Four of these hold a small motor together, drawing its front bell and laminated stator onto the rear bell. That makes 800,000 a year. Lengths count from the seat under the head.

- Clear holes of 3.4 run from the seat to 41.6.
- From 41.6 the rear bell, die-cast aluminium, is tapped M3 × 0.5 for 8.6.
- The head sits in a pocket 2 deep and about 6.5 wide. A flat mounting plate closes over it, so nothing may stand out.
- Clamp force is 900 N a screw, at about 0.6 N m with thread lock.
- The screws can be undone for a change of bearings.

Cold heading and thread rolling suit 800,000 a year, in 23MnB4 hardened to class 8.8 and nickel-plated. 900 N on the M3 stress area of 5.03 mm² is 180 MPa, well inside that class.

The head is smaller than a standard one: 5 across and 1.8 high, so it stays 0.2 below the plate. It still bears on 10.6 mm² round the 3.4 hole, about 85 MPa on the aluminium. A plain slot, 1 wide and 1 deep, leaves 0.8 of head beneath it.

The screw is 48 long, which puts 6.4 of thread in the aluminium, over two diameters, and keeps the tip 2.2 short of the last thread. The thread is 12 long and starts before the joint, so the plain shank never reaches the tapping. The shank is 2.68, the size from which rolling raises a 3 mm thread. A 0.2 radius joins it to the head.

The model, in CadQuery:

```python
"""Tie screw."""

import cadquery as cq

EDGE = 0.2
HEAD_D, HEAD_H, HEAD_R, SLOT = 5, 1.8, 1.6, 1
TIE_D = 3
TIE_L = 48
THREAD_L = 12
SHANK_D = 2.68
LEAD_IN = 0.4

head = cq.Workplane("XY").circle(HEAD_D / 2).extrude(HEAD_H).faces(">Z").edges().fillet(HEAD_R)
shank = cq.Workplane("XY", origin=(0, 0, -TIE_L)).circle(SHANK_D / 2).extrude(TIE_L)
thread = cq.Workplane("XY", origin=(0, 0, -TIE_L)).circle(TIE_D / 2).extrude(THREAD_L)
neck = cq.selectors.BoxSelector(
    (-TIE_D / 2, -TIE_D / 2, -EDGE), (TIE_D / 2, TIE_D / 2, EDGE), boundingbox=True
)
slot = cq.Workplane("XY", origin=(0, 0, HEAD_H)).box(HEAD_D, SLOT, 2 * SLOT)

result = (
    head.union(shank)
    .union(thread)
    .edges(neck)
    .fillet(EDGE)
    .faces("<Z")
    .edges()
    .chamfer(LEAD_IN)
    .cut(slot)
)
```
